- Hangs from the front of a centrifuge's lid. A turning hook catches it, pulls the lid onto its gasket and keeps it shut while the rotor spins.
- Depths are from the top of the lid plate, 3 mm steel whose cut-outs are still free.
- The hook is 5 mm thick and enters from the rear. Its beak is 10 mm high, and its holding face stops 31 mm down.
- One of the two strikers also presses a lid switch. The switch's button is 16.8 mm to one side of the hook and must be pressed down to a depth of 38 mm.
- Below the plate, the part passes through a 47 × 10 mm opening in the front cover. Above the plate, 15 mm is free.
- Closing takes up to 70 N, shared by two strikers. In a rotor burst they hold the lid's front; that load is to be proven by test.
- Spills and 70% ethanol reach it, and the hook rubs on it.
- 6,000 a year.

The hook pulls straight down, so the striker is a flat T that hangs through a slot in the lid plate. Its 82 mm head rests on the plate with about 20 mm of shoulder each side. The pull goes through these shoulders, and the weld only keeps the part in place.

It is laser cut from 5 mm stainless 304. The hook would rub paint off, and this steel needs none where spills run past.

- **Window:** 12 × 14 mm. It leaves 3.5 mm each side of the hook and 4 mm above its beak.
- **Bar:** 7 mm deep below the window. Taken as a simple beam over 12 mm, it yields at 210 × (5 × 7² / 6) × 4 / 12 ≈ 2.9 kN, against 35 N in normal closing.
- **Width:** the 42 mm body reaches 21 mm to each side, so its lower edge covers the switch's button at 16.8 mm. It still has 2.5 mm a side in the cover's opening.

The part in CadQuery (millimetres):

```python
"""Striker. Y points up; y = 0 is the axis on which the hook turns, 65 mm below the top of the lid plate."""

import cadquery as cq

PLATE_T = 3
LID_Z = 318
LOCK_Z = 256
HOOK_R = 34
BAR = 7
STRIKER_W = 42
STRIKER_T = 5


seat, half = LID_Z + PLATE_T - LOCK_Z, STRIKER_W / 2

window = (
    cq.Workplane("XY")
    .center(0, HOOK_R + 7)
    .rect(12, 14)
    .extrude(STRIKER_T / 2, both=True)
    .edges("|Z")
    .fillet(1.5)
)

striker = (
    cq.Workplane("XY")
    .polyline([
        (half, HOOK_R - BAR),
        (half, seat),
        (half + 20, seat),
        (half + 20, seat + 11),
        (-half - 20, seat + 11),
        (-half - 20, seat),
        (-half, seat),
        (-half, HOOK_R - BAR),
    ])
    .close()
    .extrude(STRIKER_T / 2, both=True)
    .edges("|Z").edges("<Y").fillet(1)
    .edges("|Z").edges(">Y").fillet(4)
    .cut(window)
)

result = striker
```
